Needed: the link between shoulder and elbow of a 10 kg robot arm, 300 a year. Distances run along its axis from the floor of the shoulder's socket.

- Shoulder end: socket 146 mm in bore. Twelve radial M5 screws, 7.4 mm from the floor, reach 9.5 mm inside the bore. A 5 mm pin stands at 67.5 mm radius, midway between two screws; it is pressed into the link and enters a 5.2 mm hole in the floor.
- A seal ring, 159 to 164 mm across, bears on the link 15.5 mm from the floor.
- Elbow end: a facing socket, its floor at 523 mm, bore 116 mm. Twelve radial M4 screws, 7.4 mm from that floor, reach 6.5 mm inside. A 4 mm pin stands at 53.5 mm radius, opposite the first, also midway between two screws; it is pressed into the link and enters a 4.2 mm hole. The seal bears 14 mm from the floor, 127 to 131 mm across.
- Load: 830 N·m at the shoulder in an emergency stop; 135 N·m steady at the elbow's axis, growing to 303 N·m at the shoulder's axis, 675 mm away, with little sag.
- A wire bundle with its plugs passes inside.
- Grinding dust and weld spatter outside.

A hollow shape with two thick ends suits a casting: A356 poured in sand round one long core, which leaves through both ends. Only the spigots and seal faces are machined.

Between flared ends runs a straight tube, 115 mm outside with a 4 mm wall. The stop load makes 830 N·m / 37,400 mm³ = 22 MPa, so strength does not decide. Stiffness does: the steady moment grows from 154 N·m at the elbow's seam to 280 N·m at the shoulder's, and bends the elbow end down by about 0.2 mm over the 507 mm between the seams.

The spigots are 0.1 mm under their sockets. Their walls thicken to 11.5 and 9.5 mm, so that the screws find full thread; the threads run through, which lets chips out. Each thread lies 0.15 mm further from the socket floor than its screw's seat, and tightening pulls the link home.

The narrowest passage is 97 mm, ample for the plugs.

CAD program (CadQuery, mm):

```python
"""Upper arm. z runs toward the elbow; its zero, the middle of the shoulder's seam ring, lies 8 mm from the floor of the shoulder's socket."""

import math
import cadquery as cq

UPPER_ARM = 675  # J2 to J3
UPPER_ARM_D = 115
SHOULDER_FLARE, ELBOW_FLARE = 95, 70
LINK_WALL = 4
SOCKET_DEPTH = 8  # middle of the seam ring to the socket's floor
SEAM_SCREW_Z = -0.6  # the countersinks lie 1.5 diameters or more from the lip's end
SEAM_DRAW = 0.15  # the threads lie so much further out than the countersinks, so that the screws draw each spigot onto its floor
SEAM_SLIP = 0.1  # clearance of the spigots
DOWEL_GRIP = 0.02
LEAD_IN = 0.5
DRILL_POINT = 0.3  # 118 degrees, in diameters
SEAM_SCREWS = 12

SHOULDER_PORT_X, ELBOW_PORT_X = 91, 77
SHOULDER_PORT_D, ELBOW_PORT_D = 165 - 2, 132 - 2
SHOULDER_FACE, ELBOW_FACE = 15 / 2, 12 / 2
SHOULDER_SPIGOT_D, ELBOW_SPIGOT_D = 146, 116
SHOULDER_SCREW, ELBOW_SCREW = 5, 4
UPPER_ARM_SPAN = UPPER_ARM - SHOULDER_PORT_X - ELBOW_PORT_X  # ring to ring


def link_bore(spigot_d, screw):
    return spigot_d - 4 * screw - 3


def waist(wall):
    """The upper arm's flank, a flare at each end of a straight tube: its four points from the shoulder to the elbow."""
    r, inset = UPPER_ARM_D / 2 - wall, 3 + 1.5 * wall
    low = (SHOULDER_PORT_D / 2 - 2 * wall, SHOULDER_FACE + inset)
    high = (ELBOW_PORT_D / 2 - 1.4 * wall, UPPER_ARM_SPAN - ELBOW_FACE - inset)
    return low, (r, SHOULDER_FLARE), (r, UPPER_ARM_SPAN - ELBOW_FLARE), high


def flare_middle(tube, end):
    """The middle of the arc that leaves the straight tube tangentially and runs to the flare's end."""
    dx, dz = end[0] - tube[0], end[1] - tube[1]
    radius = (dx**2 + dz**2) / (2 * dx)
    half = math.atan2(dx, abs(dz))
    return tube[0] + radius * (1 - math.cos(half)), tube[1] + math.copysign(radius * math.sin(half), dz)


def drill_spigot(arm, spigot_d, screw, floor, inward):
    """Cuts the seam screw threads, which run through the wall, and the dowel seat; inward is the z direction into the link."""
    thread = (spigot_d - link_bore(spigot_d, screw)) / 2 + 2
    screw_z = floor + inward * (SOCKET_DEPTH + SEAM_SCREW_Z + SEAM_DRAW)
    tool = (
        cq.Workplane("YZ", origin=(spigot_d / 2 - thread, 0, screw_z))
        .circle(screw / 2)
        .extrude(thread + 1)
    )
    for k in range(SEAM_SCREWS):
        arm = arm.cut(tool.rotate((0, 0, 0), (0, 0, 1), (k + 0.5) * 360 / SEAM_SCREWS))

    dowel_r = spigot_d / 2 - screw - 0.5
    d, depth = screw - DOWEL_GRIP, 5
    dowel_seat = (
        cq.Workplane("XZ", origin=(0, inward * dowel_r, floor))
        .polyline([(0, 0), (d / 2, 0), (d / 2, inward * depth), (0, inward * (depth + DRILL_POINT * d))])
        .close()
        .revolve(360, (0, 0, 0), (0, 1, 0))
    )
    return arm.cut(dowel_seat)


bottom, top = -SOCKET_DEPTH, UPPER_ARM_SPAN + SOCKET_DEPTH
shoulder_r = (SHOULDER_SPIGOT_D - SEAM_SLIP) / 2
elbow_r = (ELBOW_SPIGOT_D - SEAM_SLIP) / 2
shoulder_bore_r = link_bore(SHOULDER_SPIGOT_D, SHOULDER_SCREW) / 2
elbow_bore_r = link_bore(ELBOW_SPIGOT_D, ELBOW_SCREW) / 2
elbow_shoulder_z = UPPER_ARM_SPAN - ELBOW_FACE
low, tube_low, tube_high, high = waist(0)
room_low, room_tube_low, room_tube_high, room_high = waist(LINK_WALL)

arm = (
    cq.Workplane("XZ")
    .moveTo(shoulder_bore_r, bottom)
    # shoulder's spigot
    .lineTo(shoulder_r - LEAD_IN, bottom)
    .lineTo(shoulder_r, bottom + LEAD_IN)
    .lineTo(shoulder_r, SHOULDER_FACE)
    .lineTo(low[0], SHOULDER_FACE)
    # skin
    .lineTo(*low)
    .threePointArc(flare_middle(tube_low, low), tube_low)
    .lineTo(*tube_high)
    .threePointArc(flare_middle(tube_high, high), high)
    .lineTo(high[0], elbow_shoulder_z)
    # elbow's spigot
    .lineTo(elbow_r, elbow_shoulder_z)
    .lineTo(elbow_r, top - LEAD_IN)
    .lineTo(elbow_r - LEAD_IN, top)
    .lineTo(elbow_bore_r, top)
    # room
    .lineTo(elbow_bore_r, room_high[1] + 8)
    .lineTo(*room_high)
    .threePointArc(flare_middle(room_tube_high, room_high), room_tube_high)
    .lineTo(*room_tube_low)
    .threePointArc(flare_middle(room_tube_low, room_low), room_low)
    .lineTo(shoulder_bore_r, room_low[1] - 8)
    .close()
    .revolve(360, (0, 0, 0), (0, 1, 0))
)

arm = drill_spigot(arm, SHOULDER_SPIGOT_D, SHOULDER_SCREW, bottom, 1)
arm = drill_spigot(arm, ELBOW_SPIGOT_D, ELBOW_SCREW, top, -1)

result = arm
```
